Job: close the rear of a small robot's head, over a tilt servo. One per robot, 500 robots a year, dry rooms.

Take the tilt axis, at the head's centre, as datum. The servo's case reaches 6.1 behind it and up to 21.5, and it and a 1 W camera need some air. The servo's lead, 1.6 thick, leaves its lower end and runs back beneath this panel, beside the camera's, 3.5 thick. The head tips back by 90°, which swings this panel down between two neck arms whose inside faces are 35 apart; the neck's base is 27.5 below the axis.

The hood covers the top: underside at height 38.3, rear edge 21 behind. Beneath it the inner frame's upper face is at 37.1, and M2 screws pass through both at ±8.5, 3 behind the axis. The face panel comes back to 2.4 forward of the axis under the same hood. A headstand presses up to 21 N through the stack.

When the head tips back, this panel passes between the neck arms, and that fixes its width: 31 mm leaves 2 mm at each side of the 35 mm gap. Its outside lies 18 mm behind the axis. That leaves over 10 mm behind the servo for air, and keeps the panel 9.5 mm above the neck's base in the full tilt, so that both leads still pass between them.

The gap under the hood is 1.2 mm, so the sheet is 1.2 mm aluminium 5052, laser-cut and bent. From height 30 a 45° facet leads up to a flat tab, narrowing from 31 to 26 mm. The tab is clamped by the hood's two rear screws and ends 1.6 mm forward of the axis, 0.8 mm short of the face panel.

Three slots, 15 × 2 mm, let warm air out. A short 45° flange stiffens the lower edge.

The part in build123d (millimetres):

```python
"""Head back. Slotted plate behind the tilt servo.
Drawn lying on its outside, z = 0: y is the height above the tilt axis, z points forward, and the axis lies at z = 18."""

from math import cos, radians, sin, sqrt, tan
from build123d import *

SHEET = 1.5
SKIN = 1.2
M2_CLEAR = 2.4
SEAM = 0.4
HOOD_TOP = 39.5
HOOD_SCREW_X, HOOD_SCREWS_Y = 8.5, (-7, 3)
FACE_W = 26
NAPE_Y, NAPE_W, NAPE_BOTTOM, NAPE_TOP, VENT, VENT_PITCH = 18, 31, 4, 30, (15, 2), 6.5


def contour(*corners, holes=()):
    """An outline through corners (x, y) or (x, y, radius), less round holes (x, y, diameter)."""
    with BuildSketch() as shape:
        Polygon(*[c[:2] for c in corners], align=None)
        for x, y, radius in (c for c in corners if len(c) == 3):
            fillet(shape.vertices().sort_by_distance((x, y, 0))[0], radius)
        for x, y, d in holes:
            with Locations((x, y)):
                Circle(d / 2, mode=Mode.SUBTRACT)
    return shape.sketch


def both_sides(*corners):
    """The corners of a right half, followed by their mirror images."""
    return [*corners, *[(-c[0], *c[1:]) for c in reversed(corners) if c[0]]]


def tab(x0, x1, length, radius=1, holes=()):
    """A plain flange with rounded tips."""
    return contour((x0, 0), (x1, 0), (x1, length, radius), (x0, length, radius), holes=holes)


def flange(wall, way, at, span, angle, outline, t=SHEET, reliefs=()):
    """An edge flange on the piece that is being built; returns its plane.
    The sheet lies on the plane wall, from z = 0 to t. The flange's outside corner lies at the distance `at` in the direction
    `way` ("+x", "-x", "+y", "-y"), and runs along the wall's other axis over span. A positive angle folds toward +z.
    outline: x as along that other axis, y from the outside corner. reliefs: the ends of span (0, 1) that get a slot."""
    out, along = (wall.x_dir, wall.y_dir) if way[1] == "x" else (wall.y_dir, wall.x_dir)
    out = out if way[0] == "+" else -out
    up = wall.z_dir if angle > 0 else -wall.z_dir
    corner, turn = wall.origin + out * at + wall.z_dir * t * (angle < 0), radians(abs(angle))
    setback, length = 2 * t * tan(turn / 2), span[1] - span[0]
    section = Plane(corner + along * sum(span) / 2, x_dir=out, z_dir=out.cross(up))
    extrude(section * contour((-setback, 0), (t, 0), (t, t), (-setback, t)), length / 2, both=True, mode=Mode.SUBTRACT)
    for end in reliefs:
        with BuildSketch(Plane(corner + along * (span[end] + (end - 0.5) * t), x_dir=out, z_dir=up), mode=Mode.PRIVATE) as slot:
            SlotCenterToCenter(2 * setback + t, t)
        extrude(slot.sketch, t, mode=Mode.SUBTRACT)
    with BuildSketch(section, mode=Mode.PRIVATE) as bend:
        with Locations((-setback, 2 * t)):
            Circle(2 * t)
            Circle(t, mode=Mode.SUBTRACT)
            Polygon((0, 0), (0, -4 * t), (4 * t * sin(turn), -4 * t * cos(turn)), align=None, mode=Mode.INTERSECT)
    extrude(bend.sketch, length / 2, both=True)
    leg, inside = out * cos(turn) + up * sin(turn), up * cos(turn) - out * sin(turn)
    plane = Plane(corner, x_dir=leg.cross(inside), z_dir=inside)
    with BuildSketch(plane, mode=Mode.PRIVATE) as flat:
        add(outline if plane.x_dir.dot(along) > 0 else outline.mirror(Plane.YZ))
        with Locations((0, setback)):
            Rectangle(400, 10, align=(Align.CENTER, Align.MAX), mode=Mode.SUBTRACT)
    extrude(flat.sketch, t, dir=inside)
    return plane


half, narrow, rise, seam = NAPE_W / 2, FACE_W / 2, HOOD_TOP - SKIN - NAPE_TOP, sum(HOOD_SCREWS_Y) / 2 + SEAM
slant, reach = rise * sqrt(2), NAPE_Y - rise
with BuildPart() as plate:
    with BuildSketch():
        add(contour(*both_sides((half, NAPE_BOTTOM), (half, NAPE_TOP))))
        with Locations((0, (NAPE_BOTTOM + NAPE_TOP) / 2)), GridLocations(0, VENT_PITCH, 1, 3):
            SlotOverall(*VENT, mode=Mode.SUBTRACT)
    extrude(amount=SKIN)
    flange(Plane.XY, "-y", -NAPE_BOTTOM, (-half, half), 45, tab(-half, half, 6), SKIN)
    crown = flange(Plane.XY, "+y", NAPE_TOP, (-half, half), 45, contour(*both_sides((half, 0), (half, SKIN), (narrow, slant - SKIN), (narrow, slant))), SKIN)
    flange(crown, "+y", slant, (-narrow, narrow), 45, tab(-narrow, narrow, reach - seam, holes=[(s * HOOD_SCREW_X, reach - HOOD_SCREWS_Y[1], M2_CLEAR) for s in (-1, 1)]), SKIN)

result = plate.part
```
